Job: frame the service opening on top of a drone's nose, so that its hatch closes flush and keeps rain off the electronics.

Measured from the spinner's tip (y) and the centre line (x):
- The opening in the 1.6 mm skin runs from y 300 to 460, 136 mm wide in front and 144 mm behind, with 14 mm corners.
- The hatch is 1.6 mm thick and follows the skin. It seals on a soft foam strip, 3 mm wide and 1.5 mm thick, that works at about a quarter's squeeze.
- Four M3 screws hold it at x ±56, y 314 and 446. The hatch's bosses end 4.7 mm below the skin's outside.
- The hatch is opened often.
- A battery of 112 × 66 mm in plan must come out.
- Yearly need: 150.

The seal sets the main height. The ledge lies 2.7 mm under the skin's outside; less the hatch's 1.6 mm, that leaves 1.1 mm for a 1.5 mm strip, a squeeze of 27%.

With its rim, the ledge reaches 8.5 mm into the opening. That leaves 143 mm of length and at least 119 mm of width, and the battery passes between the screw posts.

Between screws 132 mm apart a thin ledge would sag away from the strip. A rim 2.5 mm wide therefore runs round its inner edge, down to 12 mm under the skin.

The posts are 9 mm thick and take heat-set threaded inserts, because threads in plastic would wear out with frequent opening.

The screws stand about 13 mm inside the opening's edge and the strip ends 4 mm inside it, so the strip can't seal their holes: past plain heads, water would seep between boss and post into the bay. The four screws are therefore M3 × 8 sealing screws with an O-ring in the underside of the head, and with a nylon locking patch against the engine's shaking. Their heads may be 6.3 mm wide at most, because the hatch's flat seats are 6.5 mm wide. Frequent opening wears O-ring and patch, so a screw is replaced once its ring is damaged or it turns in without drag.

Outside the opening, a flange 10 mm wide bonds under the skin. The whole ring is curved with the body and carries posts and rim, so it is sintered in PA12 in one piece, without a tool.

The part in build123d (millimetres):

```python
"""Hatch surround."""

import math
from bisect import bisect
from collections import namedtuple
from functools import cache
from build123d import *

BOND = 0.1  # glue line
SEAM = 0.4  # gap round hatches and covers
POD = [
    (70, 36, -39, 42, 0, 2, 2),
    (78, 45, -45, 45, 0, 2, 2),
    (100, 70, -59, 49, 5, 2.3, 2),
    (140, 97, -76, 53, 11, 2.9, 2.1),
    (200, 110, -86, 59, 17, 3.6, 2.2),
    (270, 121, -89, 64, 26, 4.4, 2.3),
    (400, 133, -90, 76, 37, 5.5, 2.3),
    (520, 137, -88, 86, 42, 6, 2.3),
    (680, 138, -87, 94, 45, 6, 2.3),
    (890, 135, -86, 86, 44, 6, 2.3),
    (1050, 112, -88, 62, 28, 6, 2.3),
    (1250, 76, -94, 18, 13, 5, 2.3),
    (1460, 47, -102, -52, 4, 4, 2.4),
    (1540, 39, -103, -58, 3, 3, 2.4),
    (1600, 30, -103, -73, 2, 2.5, 2.2),
    (1660, 14, -101, -93, 1, 2, 2),
]
POD_WALL = 1.6
DECK_LEAN = 3  # draft of the deck's sides
NOSE_Y, FIREWALL_Y, POD_END = 78, 270, 1460
Opening = namedtuple("Opening", "side front rear half_front half_rear latch swing buffer")
HATCH = Opening(1, 300, 460, 68, 72, None, None, None)
CORNER_R = 14
FLANGE = 10
LEDGE = 8.5
BAY_WALL = 2
GASKET_ROOM = 1.1
SPAR_Y = 715
WING_Z = 17.5
INCIDENCE = 3.5


def brick(xs, ys, zs):
    """A block between those x, y and z."""
    low = [min(v) for v in (xs, ys, zs)]
    return Solid.make_box(*(abs(v[1] - v[0]) for v in (xs, ys, zs)), Plane(low))


def rod(start, end, d):
    way = Vector(end) - Vector(start)
    return Solid.make_cylinder(d / 2, way.length, Plane(start, z_dir=way))


def peg(place, d, z0, z1):
    """A cylinder on the z axis of a place."""
    return place * rod((0, 0, z0), (0, 0, z1), d)


def both(size):
    return -size, size


def cut(*tools):
    for tool in tools:
        add(tool, mode=Mode.SUBTRACT)


def spot(place, x=0, y=0, z=0):
    return (place * Pos(x, y, z)).position


def polar(r, degrees):
    return r * math.cos(math.radians(degrees)), r * math.sin(math.radians(degrees))


def smooth(points):
    return Edge.make_spline([Vector(p) for p in points], parameters=list(range(len(points))))


def closed(*curves):
    """A wire through smooth runs of points, with straight lines between them."""
    edges = []
    for curve, following in zip(curves, curves[1:] + curves[:1]):
        edges += [smooth(curve)] if len(curve) > 1 else []
        if math.dist(curve[-1], following[0]) > 1e-6:
            edges.append(Edge.make_line(curve[-1], following[0]))
    return Wire(edges)


WING = Pos(0, SPAR_Y, WING_Z) * Rot(-INCIDENCE, 0, 0)
PARTING = [(0, 0), (NOSE_Y + 40, 0), (FIREWALL_Y, 5), *((p.Y, p.Z) for p in (spot(WING, y=-100), spot(WING, y=200))), (POD_END, -78), (1700, -101)]


def parting(y, blend=20):
    """Height of the seam between hull and deck; along the wing it lies in the chord plane."""
    slopes = [(b[1] - a[1]) / (b[0] - a[0]) for a, b in zip(PARTING, PARTING[1:])]
    ramp = lambda run: max(run, 0) if abs(run) > blend else (run + blend) ** 2 / (4 * blend)
    return sum((after - before) * ramp(y - knee[0]) for before, after, knee in zip(slopes, slopes[1:], PARTING[1:]))


@cache
def pod_row(y):
    """The pod's sizes at y, on curves that pass through the rows and never overshoot them."""
    k = min(max(bisect([row[0] for row in POD], y) - 1, 0), len(POD) - 2)
    rate = lambda i, c: (POD[i + 1][c] - POD[i][c]) / (POD[i + 1][0] - POD[i][0])

    def slope(i, c):
        p, q = rate(max(i - 1, 0), c), rate(min(i, len(POD) - 2), c)
        return 2 * p * q / (p + q) if p * q > 0 else 0

    h = POD[k + 1][0] - POD[k][0]
    t = (y - POD[k][0]) / h
    return [(1 + 2 * t) * (1 - t) ** 2 * POD[k][c] + t * (1 - t) ** 2 * h * slope(k, c) + t * t * (3 - 2 * t) * POD[k + 1][c] + t * t * (t - 1) * h * slope(k + 1, c) for c in range(1, 7)]


def pod_point(y, side, angle, inset=0, thick=0):
    """x and z on the left of the deck (side 1) or hull (-1), inset under the skin; angle is 0 at the seam and 90 on the centre line. thick: of a square-cut plate that must fit there."""

    def skin(y, angle):
        half, keel, crown, lean, below, above = pod_row(y)
        top, lean, power = (crown, DECK_LEAN, above) if side > 0 else (keel, lean, below)
        u, r = polar(1, angle)
        swell = (abs(u) ** power + abs(r) ** power) ** (-1 / power)
        return complex((half - lean * r * swell) * u * swell, parting(y) + (top - parting(y)) * r * swell)

    here, along = skin(y, angle), skin(y, angle + 0.01) - skin(y, max(angle - 0.01, 0))
    outward = along / abs(along) * -1j * side
    taper = ((skin(y + 2, angle) - skin(y - 2, angle)) / 4 / outward).real
    point = here - outward * (inset * math.hypot(1, taper) + abs(taper) * thick / 2)
    if angle == 0:
        point += along * (here.imag - point.imag) / along.imag
    return point.real, point.imag


def pod_curve(y, side, inset=0, thick=0, gap=0, steps=16):
    """Points across the deck or hull, from the left seam to the right one."""
    rim = min(pod_point(y, s, 0, inset, thick)[0] for s in both(1)), parting(y) + side * gap
    left = [rim, *(pod_point(y, side, 90 * k / steps, inset, thick) for k in range(1, steps + 1))]
    return [(x, y, z) for x, z in left] + [(-x, y, z) for x, z in left[-2::-1]]


def pod_where(y, side, inset=0, x=None, z=None):
    """The point of the skin that has that x, or that z."""
    low, high = 0, 90
    for _ in range(30):
        at = pod_point(y, side, (low + high) / 2, inset)
        low, high = ((low + high) / 2, high) if (at[0] > abs(x) if z is None else side * at[1] < side * z) else (low, (low + high) / 2)
    return Vector(math.copysign(at[0], x or 1), y, at[1])


def stations(y0, y1):
    count = max(4, math.ceil((y1 - y0) / (10 if y0 < NOSE_Y + 20 else 24)))
    return [y0 + (y1 - y0) * k / count for k in range(count + 1)]


@cache
def pod_body(y0, y1, inset=0):
    return Solid.make_loft([closed(pod_curve(y, 1, inset), pod_curve(y, -1, inset)[::-1]) for y in stations(y0, y1)])


@cache
def pod_shell(side, y0, y1, outer, inner):
    """A layer of the deck or hull between two depths under the skin."""
    return Solid.make_loft([closed(pod_curve(y, side, outer, gap=BOND / 2), pod_curve(y, side, inner, gap=BOND / 2)[::-1]) for y in stations(y0, y1)])


def screw_post(place, hole, grip, depth, boss):
    """In the piece that a screw goes into: a post with a flat top and a blind hole."""
    add(peg(place, boss, -grip - depth - 1.2, -grip))
    cut(peg(place, boss + 2 * SEAM, -grip, 4), peg(place, hole, -grip - depth, 0))


INSIDE = POD_WALL + BOND


def half_width(opening, y):
    return opening.half_front + (opening.half_rear - opening.half_front) * (y - opening.front) / (opening.rear - opening.front)


def outline(opening, grow=0, wider=0):
    """An opening seen from above, grown all round."""
    half = lambda y: half_width(opening, y) + grow + wider
    front, rear = opening.front - grow, opening.rear + grow
    with BuildSketch() as sketch:
        Polygon((-half(front), front), (half(front), front), (half(rear), rear), (-half(rear), rear), align=None)
        fillet(sketch.vertices(), CORNER_R + grow)
    return sketch.face()


def shaft_of(opening, grow=0, zs=(-150, 150)):
    return Solid.extrude(Pos(0, 0, min(zs)) * outline(opening, grow), (0, 0, abs(zs[1] - zs[0])))


def patch(opening, outer, inner, grow):
    return pod_shell(opening.side, opening.front - 16, opening.rear + 16, outer, inner) & shaft_of(opening, grow)


def surround(opening, floor):
    """A flange that is bonded under the skin, a ledge for the gasket, and a wall that reaches in as far as floor."""
    span = opening.front - 16, opening.rear + 16
    with BuildPart() as frame:
        add(patch(opening, INSIDE, POD_WALL + 3, FLANGE))
        cut(patch(opening, -3, POD_WALL + GASKET_ROOM, 0), shaft_of(opening, 1 - LEDGE))
        if floor is not None:
            zs = floor, opening.side * 150
            add((shaft_of(opening, BAY_WALL - LEDGE, zs) - shaft_of(opening, -LEDGE)) & pod_body(*span, POD_WALL + 2))
    return frame.part


HATCH_SCREWS = [Pos(pod_where(y, 1, x=x) - (0, 0, 1.2)) for y in (HATCH.front + 14, HATCH.rear - 14) for x in both(HATCH.half_front - 12)]
HATCH_GRIP = 3.5  # of the hatch under the screws' heads, which seal with an O-ring

with BuildPart() as frame:
    add(surround(HATCH, None))
    add(patch(HATCH, POD_WALL + 2, 12, BAY_WALL + 0.5 - LEDGE) - shaft_of(HATCH, -LEDGE))
    for screw in HATCH_SCREWS:
        side = math.copysign(1, screw.position.X)
        add(screw * brick((0, side * 13), both(4.5), (-HATCH_GRIP - 8, 0)) & pod_body(HATCH.front - 16, HATCH.rear + 16, POD_WALL + 1.6))
        screw_post(screw, 4, HATCH_GRIP, 7.5, 9)

result = frame.part
```
